In a combustion analyzer, an aluminium loading head at about 70 °C is carried 12 mm above a furnace flange, 69 mm across, that may reach 135 °C, and a pair of spacers between them must hold back the heat. Taking the sample's drop line as datum, each spacer sits at x = 22 mm to one side, under a head 31.75 mm wide that has M3 threads at y = ±11 and a locating hole at y = 0 for a 3 mm dowel standing in the flange; a round holder of 15 mm radius fills the middle. Two bolts press head and flange together with about 2 kN in all. We need 300 spacers a year.

Heat flow decides the material. An aluminium bar of this size would pass 167 x 349e-6/0.012 = 4.9 W/K. Phenolic laminate, at about 0.3 W/m K, passes 0.009 W/K. I specify the glass-cloth grade, which bears 175 °C.

The bar is 11 mm wide, so it clears the round holder by 1.5 mm, and as long as the head is wide. Screws enter from below into 6.5 mm counterbores, 3.5 mm deep, so that their heads stay off the hot flange. The bar's lower face is then about 274 mm², and 1 kN presses it with about 4 MPa. The middle hole of 3.4 mm lets the dowel pass without locating on the plastic. Strip is milled to the 12 mm height, because the pair must match to keep the head level.

CAD program (CadQuery, mm):

```python
"""Heat break. The origin is the middle of the bar's lower face, 22 mm in x from the drop line; z points up to the head."""

import cadquery as cq

CLEAR = {3: 3.4, 4: 4.5, 8: 9}
BREAK_W, BREAK_H = 11, 12
GATE_HALF = 15.875
GATE_SCREWS = [(sx * 22, sy * 11) for sx in (-1, 1) for sy in (-1, 1)]

screws = [(0, y) for x, y in GATE_SCREWS[:2]]
bar = (
    cq.Workplane("XY")
    .box(BREAK_W, 2 * GATE_HALF, BREAK_H, centered=(True, True, False))
    .faces("<Z")
    .workplane(origin=(0, 0, 0))
    .pushPoints(screws)
    .cboreHole(CLEAR[3], 6.5, 3.5)
    .faces("<Z")
    .workplane(origin=(0, 0, 0))
    .hole(CLEAR[3])  # the dowel passes in the middle
)

result = bar
```
